A small centrifuge turns its 0.4 kg chamber on this upright spindle at 2,500 rpm, with up to 1.2 N m from a belt that pulls sideways with 100 N at height 77.5. Heights are in mm above the bench: a pulley with a 10 mm bore and an M4 set screw at 70 to 85, an M12x1 nut at 85.5 to 91.5, two 6001 bearings (12 mm bore, inner ring 17.1 mm outside) at 91.5 to 99.5 and 108 to 116 with a spacer sleeve between their inner rings, and a 15 mm lip seal at 119 to 124. On top sits an aluminium coupling with a 15 mm recess whose floor is at 126.5, a slot 8.06 mm wide and 4 mm deep above that floor, and a central M4x12 countersunk screw. Spilled saline can reach the seal; 150 are needed a year.

True running matters most at 2,500 rpm, so both bearing seats and the seal's land are turned in one chucking. Stainless 303 turns well and stands an occasional splash of saline, though it can pit if salt is left on it.

The diameters step up from below: 9.98 mm for the pulley, 12 for nut and bearings, 14.97 for the seal. Pulley, nut and bearings all go on from the lower end. The step at 116 stops the upper bearing on its inner ring, and the nut draws the stack against it.

The top face at 126.5 seats the coupling. A tang 8 mm across its flats and 3.5 mm high carries the torque, so the M4 screw only has to hold the coupling down. A flat at the pulley takes the set screw.

The weakest section is the nut's thread, 10.8 mm at its root, where it meets the lower bearing. The belt's 100 N acts 14 mm away: 1,400 N mm on 123 mm³ is 11 MPa.

The model, in CadQuery:

```python
"""Spindle."""

import cadquery as cq

PULLEY_Z = 70
SPINDLE_BEARINGS = (91.5, 108)
CAP_TOP = 124
COUPLING_TOP = 134
SHAFT_FLAT = 4.2  # from the axis to the flat for the pulley's set screw

collar, tang = SPINDLE_BEARINGS[1] + 8, CAP_TOP + 2.5
top = tang + 3.5

# (radius, z) corners, chamfers included
profile = [
    (0, PULLEY_Z),
    (9.98 / 2 - 0.5, PULLEY_Z),
    (9.98 / 2, PULLEY_Z + 0.5),
    (9.98 / 2, 85),
    (12 / 2 - 0.6, 85),
    (12 / 2, 85 + 0.6),
    (12 / 2, collar),
    (14.97 / 2, collar),
    (14.97 / 2, tang - 0.3),
    (14.97 / 2 - 0.3, tang),
    (10 / 2, tang),
    (10 / 2, top - 0.3),
    (10 / 2 - 0.3, top),
    (0, top),
]
spindle = cq.Workplane("XZ").polyline(profile).close().revolve(360, (0, 0, 0), (0, 1, 0))

# flats of the tang, 8 mm across
tang_flats = (
    cq.Workplane("XY", origin=(0, 0, tang))
    .pushPoints([(0, -6.5), (0, 6.5)])
    .rect(18, 5)
    .extrude(COUPLING_TOP - tang)
)

shaft_flat = cq.Workplane("XY", origin=(0, -9, PULLEY_Z)).box(
    18, 9 - SHAFT_FLAT, 83 - PULLEY_Z, centered=(True, False, False)
)

# Blind M4 thread, drilled three pitches deeper
thread = cq.Workplane("XY", origin=(0, 0, top)).circle(4 / 2).extrude(-10)
drill = cq.Workplane("XY", origin=(0, 0, top)).circle(3.3 / 2).extrude(-(10 + 3 * 0.7))

result = spindle.cut(tang_flats).cut(shaft_flat).cut(thread).cut(drill)
```
